- Joins three 10 mm square tubes at a front corner of a drone's centre frame. A plate above and a plate below sandwich the tubes.
- Datum: the point where the tube axes meet, seen from the face toward the tubes. One tube runs toward -x, one toward -y, and the arm at 45.4° from +x toward +y.
- M3 bolts pass through the tubes at (-19, 0), (0, -18) and 24 mm out along the arm.
- A rubber mount, 10 mm across, stands on the upper plate's outer face at (-21, -22). Its M3 stud is 10 mm long and takes a 4 mm lock nut. The same piece serves as a lower plate elsewhere.
- The arm starts 12 mm from the datum. Its far end, at 464 mm, is lifted with 27 N at full throttle.
- One bolt a tube must be enough to hold its direction.
- Outdoors, dry. Four a year.

With a single bolt a tube could swing, so the plate itself has to hold its direction. I mill three channels, 10.2 mm wide and 2 mm deep, into 8 mm polycarbonate sheet. Upper and lower plates still stand 6 mm apart, so they close on the tubes and not on each other.

The arm brings 27 N × 452 mm = 12 N m to its inner end, or 6 N m a plate. There the plate is about 40 mm wide: 30 mm at full thickness and 10 mm over the channel at 6 mm. That gives a modulus of some 360 mm³ and 17 MPa, well below the 60 MPa or so at which polycarbonate yields. The outline therefore widens from a rounded lobe round the arm's bolt toward the other two tubes.

A 10 mm well, also 2 mm deep, leaves 6 mm under the mount's nut. Together with the 4 mm nut that uses the whole 10 mm stud. Channels and well share one depth and one side, so the sheet is milled in one setting.

CAD program (build123d, mm):

```python
"""Front gusset A."""

import math
from build123d import *

TUBE = 10
HEAVY = 8
CHANNEL_W, CHANNEL_DEPTH = 10.2, 2  # seat of a tube in a thick plate
HEAVY_WEB = HEAVY - CHANNEL_DEPTH
M3_HOLE = 3.2
NUT_WELL = 10
PIVOT_Z = 380
MOUNT_H = 10
RAIL_BOTTOM = PIVOT_Z - TUBE / 2
ARM_Z = RAIL_BOTTOM - MOUNT_H - HEAVY_WEB - TUBE / 2
BOOM_Z = ARM_Z + TUBE + HEAVY_WEB
BOOM_ANGLE = 15
FIRST_MOTOR = (451, -520)
FRONT, REAR = -1, 1
ARM_STATION = {FRONT: 98, REAR: 778}
CORNER = (100, 95)
CROSS_BOLT = 81
SIDE_BOLT = 77
ARM_BOLT = 24
GUSSET_IN, GUSSET_OUT, GUSSET_LOBE = 32, 9, 14
MOUNT_X = 79
RAIL_Y = 73
BOX_H = 30


def polar(radius, degrees):
    return radius * math.cos(math.radians(degrees)), radius * math.sin(math.radians(degrees))


def boom_frame(side):
    """x runs aft along the boom from the first motor, midway between its tubes."""
    return Location((side * FIRST_MOTOR[0], FIRST_MOTOR[1], BOOM_Z), (0, 0, 90 + side * BOOM_ANGLE))


def arm_span(end):
    """Length from the corner to the boom, and the angle from the cross tube."""
    joint = (boom_frame(1) * Pos(ARM_STATION[end], 0, 0)).position
    across, along = joint.X - CORNER[0], abs(joint.Y) - CORNER[1]
    return math.hypot(across, along), math.degrees(math.atan2(along, across))


def holes(points, d=M3_HOLE):
    """Through holes in the part that is being built."""
    with Locations([(x, y, 0) for x, y in points]):
        Cylinder(d / 2, 4 * BOX_H, mode=Mode.SUBTRACT)


def rounded_polygon(corners):
    """corners: (x, y, radius)."""
    with BuildSketch(mode=Mode.PRIVATE) as outline:
        area = sum(a[0] * b[1] - a[1] * b[0] for a, b in zip(corners, corners[1:] + corners[:1]))
        Polygon(*[c[:2] for c in (corners if area > 0 else corners[::-1])], align=None)
        for x, y, radius in corners:
            fillet(outline.vertices().sort_by_distance((x, y, 0))[0], radius)
    return outline.sketch


def gusset_bolts(end):
    return [(CROSS_BOLT - CORNER[0], 0), (0, SIDE_BOLT - CORNER[1]), polar(ARM_BOLT, arm_span(end)[1])]


end = FRONT
hand = 1

heading, mount = arm_span(end)[1], (MOUNT_X - CORNER[0], RAIL_Y - CORNER[1])
lobe = [Vector(polar(ARM_BOLT + GUSSET_LOBE, heading)) + Vector(polar(GUSSET_LOBE - 2, heading + turn)) for turn in (-90, 90)]
corners = [(-GUSSET_IN, -GUSSET_IN, 6), (GUSSET_OUT, -GUSSET_IN, 3), *((p.X, p.Y, 10) for p in lobe), (-GUSSET_IN, GUSSET_OUT, 3)]
with BuildPart() as part:
    extrude(rounded_polygon([(x, hand * y, r) for x, y, r in corners]), HEAVY)
    with BuildSketch(Plane.XY.offset(HEAVY_WEB)) as channels:
        for way in (180, -90, heading):
            with Locations(Rot(0, 0, hand * way)):
                Rectangle(2 * GUSSET_IN, CHANNEL_W, align=(Align.MIN, Align.CENTER))
        fillet([v for v in channels.vertices() if 1 < math.hypot(v.X, v.Y) < TUBE], 2)
        with Locations((mount[0], hand * mount[1])):
            Circle(NUT_WELL / 2)  # for the rubber mount's nut
    extrude(amount=CHANNEL_DEPTH, mode=Mode.SUBTRACT)
    holes([(x, hand * y) for x, y in [*gusset_bolts(end), mount]])

result = part.part
```
